A stopper for the top of a sealed gauge case.
- It closes the hole through which a workshop may pour damping liquid (glycerine), and comes out and goes back by hand.
- Hole: 8 mm, in a 0.91 mm steel wall, on a flat 17.3 mm wide. The flat runs front to back.
- In front, 14 mm from the hole's axis, a bezel rises 7 mm above the flat. Behind, the case ends 22.5 mm from the axis.
- It carries a bought porous vent, 5 mm across and 3 mm long, open to the outside. Without a vent, the case would gain 101 x 40/293 = 14 kPa between 20 and 60 °C and the gauge would read low.
- A burst inside can put 90 kPa behind it: 0.09 x 50 mm² = 4.5 N.
- Hose jets (IP65), soapy water, -40 to +60 °C.
- 10,000 a year.

The plug is compression moulded in silicone, which stays soft at -40 °C, so it can seal and snap in without other parts.

Its neck is 8.6 mm across in the 8 mm hole, so 0.3 mm of squeeze all round keeps water out. Behind the wall a barb swells to 9.6 mm and holds the plug against the 4.5 N; that is to be tested. The barb tapers to 7.6 mm, which enters the hole freely. The shank is hollow, with a wall of about 1.8 mm at the neck, so it can fold inward as the barb passes.

The head is 12.6 mm across, which fits the flat, and 5 mm high: 3 mm for the vent and 2 mm of floor with a 3 mm air hole. The vent's seat is 4.7 mm across and grips it by 0.3 mm.

A tab 7 mm wide gives fingers a hold, with a 2 mm gap under it. It reaches 17.5 mm from the axis, so it points to the rear; forwards it would hit the bezel.

The model, in build123d:

```python
"""Fill plug."""

from build123d import *

CASE_T = 0.91
FILL_D = 8
PLUG_TIGHT, PLUG_WALL, PLUG_BARB, PLUG_L, PLUG_FLANGE = 0.3, 1.8, 0.5, 3.5, 2  # 50 Shore A
FILL_HEAD, TAB_L, TAB_W, TAB_T, VENT_D, VENT_L, VENT_BORE = 5, 14, 7, 1.5, 5, 3, 3  # fill plug and its vent


def outline(points, plane=Plane.XY):
    """Polygon of (x, y), or (x, y, radius) for a rounded corner."""
    with BuildSketch(plane) as shape:
        Polygon(*[p[:2] for p in points], align=None)
        for x, y, radius in (p for p in points if len(p) == 3):
            fillet(shape.vertices().sort_by_distance((x, y, 0))[0], radius)
    return shape.sketch


def revolved(points, arc=360):
    """Half section (r, z) revolved about z, evenly to both sides of +x if not all round."""
    with BuildPart() as body:
        revolve(outline(points, Plane.XZ.rotated((0, 0, -(arc % 360) / 2))), Axis.Z, arc)
    return body.part


def plug(d, head):
    """Hollow plug for a hole of d: flange outside on z = 0, barb behind the wall"""
    r = d / 2 + PLUG_TIGHT
    return revolved([(0, 0), (r - PLUG_WALL, 0), (r - PLUG_WALL + 0.2, -PLUG_L), (d / 2 - 0.2, -PLUG_L), (r + PLUG_BARB, -CASE_T - 0.6),
                     (r + PLUG_BARB, -CASE_T), (r, -CASE_T), (r, 0), (r + PLUG_FLANGE, 0), (r + PLUG_FLANGE, head, 0.5), (0, head)])


with BuildPart() as fill:
    add(plug(FILL_D, FILL_HEAD))
    with BuildSketch(Plane.XY.offset(PLUG_FLANGE)):  # pull tab
        SlotCenterPoint((0, TAB_L / 2), (0, TAB_L), TAB_W)
    extrude(amount=TAB_T)
    with Locations((0, 0, FILL_HEAD)):  # air passage, and the vent's seat
        CounterBoreHole(VENT_BORE / 2, (VENT_D - PLUG_TIGHT) / 2, VENT_L)

result = fill.part
```
